Each jaw of a bag gripper swings 46° on a shaft of its own. Positions are from the shaft's middle, along it.

- Flanged bushes, 25 mm bore, in side plates from 160 to 175 at both ends; their flanges reach in to 158.
- Two jaw arms, 12 thick, from 145.5 to 157.5 at each end.
- One lever, 12 thick, centred at 95 on one side. An air cylinder pushes it with 3,010 N, which gives the jaw 139 N m.

Arms and lever are 304 stainless plate with 25.3 mm holes, to be joined to the shaft for good. The gripper handles dusty, sometimes damp bags at 400 an hour. Two per gripper, 600 a year.

The bushes want a smooth journal, and the arms and lever slide on over the same diameter. A plain 32 mm bar is enough, with no steps, flats or keys. I buy ground 304 bar and only face it and chamfer its ends by 1 mm. It welds to the stainless arms and lever, and needs no paint where it runs in the bushes.

At 360 mm long it passes both side plates by 5 mm, so the bushes are in use over their full length.

The cylinder bends it most at the lever: 3,010 N × 72.5 × 262.5 / 335 = 171 N m, or 53 MPa in the 32 mm bar. If one arm took all of the 139 N m, torsion would add 22 MPa. Together that is about 65 MPa, below 304's yield of some 200. But the welds at the lever see the bending on every bag, and a fillet weld across a bar bears a bending range of only some 80 MPa for two million loads. A 25 mm bar would fit the bushes and holes of the brief, but it sees 111 MPa. There the welds last 2,000,000 × (80 / 111)³ = 750,000 bags, or about 1,900 hours, and a cracked weld lets the jaw drop its bag. At 53 MPa they last 2,000,000 × (80 / 53)³ = 6.9 million bags, or about 17,000 hours. The welds still deserve a fatigue test.

The thicker shaft needs its neighbours to match, and I ask their designers for these sizes:

- Bushes of 32 mm bore and 40 mm outside, with flanges still 2 mm thick, so that they clear the arms.
- 40 mm seats in the side plates.
- 32.3 mm holes in the arms and the lever. The lever keeps 5 mm of plate beside its hole, which is room for a 4 mm fillet.

CAD program (CadQuery, mm):

```python
"""Jaw shaft."""

import cadquery as cq

JAW_BUSH = (32, 40, 15)  # bore, outside, width; the shaft has the bore's diameter, which spares the welds at the lever
JAW_SHAFT_L = 360

result = (
    cq.Workplane("XY")
    .circle(JAW_BUSH[0] / 2)
    .extrude(JAW_SHAFT_L / 2, both=True)
    .faces("<Z or >Z")
    .edges()
    .chamfer(1)
)
```
